- The last sheet of a rotor pack in a servo motor. The pack is 21 mm long, and the 59 sheets before this one take 20.65 mm.
- Datum: the shaft's axis, with its keyway at 0°.
- Shaft: 22.05 mm knurled seat. Keyway 3 mm wide, its floor 9.8 mm from the axis.
- The sheet before it has five pegs, 1.5 mm across and 0.2 mm high, at 13.5 mm radius, at 34.5° and every 72°.
- A second pack lies flat against this sheet's free face.
- Ten magnets lie on a 16 mm radius, centred at -1.5° and every 36°. Each spans 33° and must be kept in place sideways.
- Up to 7.1 N m and 6,000 rpm.
- 100,000 a year.

Nothing may stand out of the free face, so this sheet has no pegs of its own. Five 1.5 mm holes go right through. They take the pegs of the sheet before, which end 0.15 mm below the surface. The holes lie under magnet centres, where the flux parts to both sides and least of it runs along the ring.

It is stamped from 0.35 mm electrical steel, which makes up the pack's length.

The bore is 22 mm, so it presses on the knurl. A tab 2.95 mm wide reaches in to 10 mm from the axis, 0.2 mm clear of the keyway's floor, and sets the angle.

The magnets leave 3° between them, which is 0.84 mm at the rim. A rib 0.7 mm wide and 0.6 mm high stands in each gap and spaces them.

CAD program (CadQuery, mm):

```python
"""Rotor end lamination."""

import math
import cadquery as cq

POLES = 10
LAYER_T = 0.35
INTERLOCK_D = 1.5
CORE_SEAT_D = 22
CORE_D, CORE_RIB_W, CORE_RIB_H, CORE_INTERLOCK_R = 32, 0.7, 0.6, 13.5
STAGGER = 3  # the poles lie half of this off the key, and the second pack goes on turned over
CORE_KEY_W = 2.95
CORE_KEY_X = 10


def polar(radius, angle):
    return radius * math.cos(math.radians(angle)), radius * math.sin(math.radians(angle))


CORE_INTERLOCKS = [polar(CORE_INTERLOCK_R, (2 * k + 1) * 360 / POLES - STAGGER / 2) for k in range(POLES // 2)]

ribs = (  # ribs that space the magnets
    cq.Workplane("XY")
    .polarArray(CORE_D / 2, 180 / POLES - STAGGER / 2, 360, POLES)
    .rect(2 * CORE_RIB_H, CORE_RIB_W)
    .extrude(LAYER_T)
)
key = cq.Workplane("XY").center(CORE_KEY_X + 1, 0).rect(2, CORE_KEY_W).extrude(LAYER_T)

sheet = (
    cq.Workplane("XY")
    .circle(CORE_D / 2)
    .circle(CORE_SEAT_D / 2)
    .extrude(LAYER_T)
    .union(ribs)
    .union(key)
)

interlocks = cq.Workplane("XY").pushPoints(CORE_INTERLOCKS).circle(INTERLOCK_D / 2).extrude(LAYER_T)

result = sheet.cut(interlocks)
```
